This part holds the gears of a joint drive in a wearable robot and ties the drive to the frame; 200 are needed a year. Measured from the joint axis and the drive's inner face, three parallel shafts stand at 0, 42.5 and 72.5 mm up, in bearings of 35 × 11, 22 × 6 and 13 × 4 mm. Their gears and gearbox are 69.3, 48.5 and 34 mm across. A lid closes the part at 28 mm, on 4 mm dowels at (±29, 38.5) and M4 screws at (±28, 51) and (±24, 98.5). A frame bar 35 mm wide, its near face at 25.5 mm, ends 108 mm up and takes four M5 at x ±10, 116 and 132 mm up. A plastic shell, seated at 5 mm, and an inner cover 1.5 mm thick, with a 43.6 mm hole on the joint axis, clamp the part between them with 2.9 mm screws at (±37, 62) and (±35, 102). At the knee a plastic sleeve sits at 28 mm on two such screws at (±30, 116), and a leg cuff is held against the face at 18 mm by two M5 at (±24.1, 127), which thread into the part. The joint gives 50 N m, which loads the first two shafts with 1,580 N at the teeth. The leg adds 21 N m sideways. The gears run in grease beside the wearer's leg.

The shafts must stay parallel under 1,580 N, so one solid piece carries all three inner bearings. It is milled from 7075; 200 a year do not pay for a casting tool.

The inside is a tub of three overlapping circles, 71, 50.4 and 37 mm, which clears the gears by about 1 mm a side and keeps the grease in. The wall round the large gear is 2 mm. The floor is 7 mm thick, with pockets from outside that leave 2 mm where no bearing sits. The 35 mm bearing is deeper than the floor, so a round cap 43 mm across stands 2.5 mm out under it.

An 18 mm hole under the middle shaft lets a post back it while its upper bearing is pressed on.

Above the gears the tub becomes a tongue 69 mm wide and 10 thick. A groove 2.5 mm deep and 35.06 wide takes the frame bar, so its flanks carry the 50 N m; the four countersunk screws hold against the sideways load.

The part in build123d (millimetres):

```python
"""Drive housing. A tub that holds the gears and 15 g of lithium grease, NLGI 2. All bearings are sealed."""

import math
from functools import cache
from build123d import *

OUT_MODULE = 1.25
OUT_TEETH = 54
PINION_TEETH = 14
IN_MODULE = 0.8
WHEEL_TEETH = 59
DRIVE_TEETH = 16
MID_Y = OUT_MODULE * (OUT_TEETH + PINION_TEETH) / 2
MOTOR_Y = MID_Y + IN_MODULE * (WHEEL_TEETH + DRIVE_TEETH) / 2
BASE_Z, FLANGE_Z, TAIL_Z, FLOOR_Z, SPLIT_Z = 1.5, 5, 0.5, 8.5, 28
TAIL_CAP_D, TAIL_CAP_Z = 43, -1  # the round cap that shows on the inner side
HOUSING_R = 37.5
GEARBOX_D = 34
MAIN_BEARING, TAIL_BEARING, PINION_BEARING, MOTOR_BEARING = (40, 52, 7), (15, 35, 11), (10, 22, 6), (5, 13, 4)
CARRIER_BORE = MOTOR_BEARING[1] - 0.01  # M7
MAIN_SEAT, TAIL_SEAT, PINION_SEAT, MOTOR_SEAT = (size[1] + 0.01 for size in (MAIN_BEARING, TAIL_BEARING, PINION_BEARING, MOTOR_BEARING))  # H7
TIE_SCREWS = [(28, 51), (-28, 51), (24, 98.5), (-24, 98.5)]
LID_DOWELS = [(29, 38.5), (-29, 38.5)]
SHELL_SCREWS = [(37, 62), (-37, 62), (35, 102), (-35, 102)]
PLATE_Z = 18
SLIDER_W = 35
SLIDER_Z = 25.5
CHANNEL_W = 39.2
RAIL_W = 9
RAIL_X = (CHANNEL_W + RAIL_W) / 2
TONGUE_L = 32
TONGUE_W = 69
KNEE_TONGUE = 140
LOWER_CUFF_Y = KNEE_TONGUE - 13
CLEAR = {2: 2.4, 3: 3.4, 4: 4.5, 5: 5.5, 6: 6.6, 8: 9}
PITCH = {2: 0.4, 3: 0.5, 4: 0.7, 5: 0.8, 6: 1, 8: 1.25, 12: 1.75}
TIGHT = {4: 3.97, 5: 4.97, 8: 7.97, 10: 9.97}  # reamed for a pressed m6 dowel
SUB = Mode.SUBTRACT


def turned(x, y, angle):
    c, s = math.cos(math.radians(angle)), math.sin(math.radians(angle))
    return x * c - y * s, x * s + y * c


def both(half):
    """A right half, from the bottom up, and its mirror image."""
    return half + [(-p[0], *p[1:]) for p in reversed(half)]


def outline(corners):
    """A face through corners (x, y) or (x, y, radius)."""
    arcs = []
    for before, here, after in zip(corners[-1:] + corners[:-1], corners, corners[1:] + corners[:1]):
        at, r = Vector(*here[:2]), here[2] if len(here) > 2 else 0
        back, on = (Vector(*before[:2]) - at).normalized(), (Vector(*after[:2]) - at).normalized()
        half = math.acos(max(-1, back.dot(on))) / 2
        arcs.append((at + back * (r / math.tan(half)), at + (back + on).normalized() * (r / math.sin(half) - r), at + on * (r / math.tan(half))) if r else (at, None, at))
    edges = []
    for (start, middle, end), following in zip(arcs, arcs[1:] + arcs[:1]):
        if middle is not None:
            edges.append(Edge.make_three_point_arc(start, middle, end))
        if (following[0] - end).length > 1e-6:
            edges.append(Edge.make_line(end, following[0]))
    face = Face(Wire(edges))
    return face if face.normal_at().Z > 0 else -face


def oblong(x0, y0, x1, y1, r=0):
    return outline([(x0, y0, r), (x1, y0, r), (x1, y1, r), (x0, y1, r)])


def disc(d, x=0, y=0):
    return Face(Wire.make_circle(d / 2, Plane((x, y, 0))))


def slot(a, b, width):
    length, angle = math.dist(a, b), math.degrees(math.atan2(b[1] - a[1], b[0] - a[0]))
    return Pos(*a) * Rot(0, 0, angle) * oblong(-width / 2, -width / 2, length + width / 2, width / 2, width / 2)


def arc_slot(centre, r, start, span, width):
    with BuildSketch(mode=Mode.PRIVATE) as sketch:
        SlotArc(Edge.make_three_point_arc(*[Vector(*centre) + Vector(*turned(r, 0, start + span * part)) for part in (0, 0.5, 1)]), width)
    return sketch.faces()[0]


def arc_slots(arcs, width, z0, z1):
    """Cuts slots along arcs of (centre, radius, start, span), in the part that is being built."""
    pad([arc_slot(*arc, width) for arc in arcs], z0, z1, SUB)


def blended(faces, r, outer=None):
    """Faces joined into one, with their corners rounded; the outer corners may have a radius of their own."""
    with BuildSketch() as sketch:
        add(faces)
        face = sketch.faces()[0]
        wire = face.outer_wire().order_edges()
        sharp = [(b @ 0, face.is_inside(b @ 0 + (b % 0 - a % 1).normalized() * 0.05)) for a, b in zip(wire, wire[1:] + wire[:1]) if (a % 1).get_angle(b % 0) > 2]
        for radius, corners in ((r, [p for p, out in sharp if not (out and outer)]), (outer, [p for p, out in sharp if out and outer])):
            if corners:
                fillet([v for v in sketch.vertices() if any((Vector(v) - p).length < 1e-4 for p in corners)], radius)
    return sketch.faces()[0]


def pad(faces, z0, z1, mode=Mode.ADD, on=Plane.XY):
    """Extrudes faces from z0 to z1 along the plane's normal, in the part that is being built."""
    faces = faces if isinstance(faces, list) else [faces]
    extrude([on.offset(z0).location * face for face in faces], z1 - z0, dir=on.z_dir, mode=mode)


def spun(profile, points=((0, 0),), mode=Mode.ADD, on=Plane.XY):
    """Revolves a profile of (radius, z) about each of the points, in the part that is being built."""
    profile = [p for p, q in zip(profile, profile[1:] + profile[:1]) if p != q]
    solid = Solid.revolve(Plane.XZ.location * outline(profile), 360, Axis.Z)
    add([on.location * Pos(x, y) * solid for x, y in points], mode=mode)


def holes(points, d, mouth, floor, lead=0, on=Plane.XY):
    """Holes from mouth to floor, with a lead-in or countersink of that width."""
    spun([(0, mouth), (d / 2 + lead, mouth), (d / 2, mouth + math.copysign(lead, floor - mouth)), (d / 2, floor), (0, floor)], points, SUB, on)


def tapped(points, size, mouth, floor, on=Plane.XY):
    """Blind threads, drilled three pitches deeper."""
    holes(points, size, mouth, floor, on=on)
    holes(points, size - PITCH[size], floor, floor + math.copysign(3 * PITCH[size], floor - mouth), on=on)


def reamed(points, d, mouth, floor):
    """Blind dowel holes with a lead-in, drilled 1 deeper."""
    holes(points, d, mouth, floor, 0.3)
    holes(points, round(d) - 0.2, floor, floor + math.copysign(1, floor - mouth))


def countersunk(points, size, mouth, floor):
    holes(points, CLEAR[size], mouth, floor, (2.24 * size - CLEAR[size]) / 2)


def sleeve_screws(tongue):
    return [(30, tongue - 24), (-30, tongue - 24)]


def tongue_screws(end):
    return [(x, end - y) for x in (10, -10) for y in (8, 24)]


def cuff_screws(y):
    return [(RAIL_X, y), (-RAIL_X, y)]


def tongue_features(end):
    """The groove and screw holes by which the frame bar is fixed, and the sleeve's holes."""
    pad(oblong(-SLIDER_W / 2 - 0.03, end - TONGUE_L - 0.5, SLIDER_W / 2 + 0.03, end + 10, 4.5), SLIDER_Z, SPLIT_Z, SUB)
    countersunk(tongue_screws(end), 5, PLATE_Z, SPLIT_Z)
    holes(sleeve_screws(end), CLEAR[3], PLATE_Z, SPLIT_Z)
    holes(sleeve_screws(end), 6.5, PLATE_Z, PLATE_Z + 5)


@cache
def tub_face():
    return blended([disc(2 * HOUSING_R), outline(both([(33, 0), (33, 84), (30, 94), (30, KNEE_TONGUE - TONGUE_L)]))], 7)


neck = KNEE_TONGUE - TONGUE_L
ears = outline(both([(33, 30), (33, 52, 4), (40.6, 56, 4), (40.6, 68, 5), (39, neck, 4)]))  # for the shell
tongue = outline(both([(30, 96), (30, neck - 0.5, 4.5), (TONGUE_W / 2, neck + 4, 3), (TONGUE_W / 2, KNEE_TONGUE, 4)]))
with BuildPart() as housing:
    pad(tub_face(), BASE_Z, SPLIT_Z)
    pad(disc(TAIL_CAP_D), TAIL_CAP_Z, BASE_Z)
    pad(ears, BASE_Z, FLANGE_Z)
    pad(tongue, PLATE_Z, SPLIT_Z)
    pad(ears & tongue, FLANGE_Z, PLATE_Z)
    pad(blended([disc(71), disc(50.4, 0, MID_Y), disc(GEARBOX_D + 3, 0, MOTOR_Y)], 3), FLOOR_Z, SPLIT_Z, SUB)
    holes([(0, 0)], TAIL_SEAT, FLOOR_Z, TAIL_Z, 0.4)
    holes([(0, 0)], 26, TAIL_Z, TAIL_Z - 0.3)
    holes([(0, MID_Y)], PINION_SEAT, FLOOR_Z, FLOOR_Z - PINION_BEARING[2], 0.4)
    holes([(0, MID_Y)], 18, FLOOR_Z, BASE_Z)  # a post backs the shaft through it while its upper bearing is pressed on
    holes([(0, MOTOR_Y)], CARRIER_BORE, FLOOR_Z, FLOOR_Z - MOTOR_BEARING[2], 0.3)
    holes([(0, MOTOR_Y)], 10, FLOOR_Z, BASE_Z + 2)
    arc_slots([((0, 0), 28, start, 62) for start in (148, 239, 330)], 11, BASE_Z, FLOOR_Z - 2)
    pad([slot((s * 22, 33), (s * 22, 48), 14) for s in (1, -1)], BASE_Z, FLOOR_Z - 2, SUB)
    tapped(TIE_SCREWS, 4, SPLIT_Z, SPLIT_Z - 10)
    reamed(LID_DOWELS, TIGHT[4], SPLIT_Z, SPLIT_Z - 6)
    holes(SHELL_SCREWS, CLEAR[3], BASE_Z, FLANGE_Z)
    pad([outline([(s * x, y, 3.5) for x, y in ((21.5, 62), (30.5, 58), (30.5, 91), (19.5, 91))]) for s in (1, -1)] + [oblong(-17, 94, 17, 104, 3.5)], FLOOR_Z - 2, SPLIT_Z, SUB)
    tongue_features(KNEE_TONGUE)
    holes(cuff_screws(LOWER_CUFF_Y), 5, PLATE_Z, SPLIT_Z)

result = housing.part
```
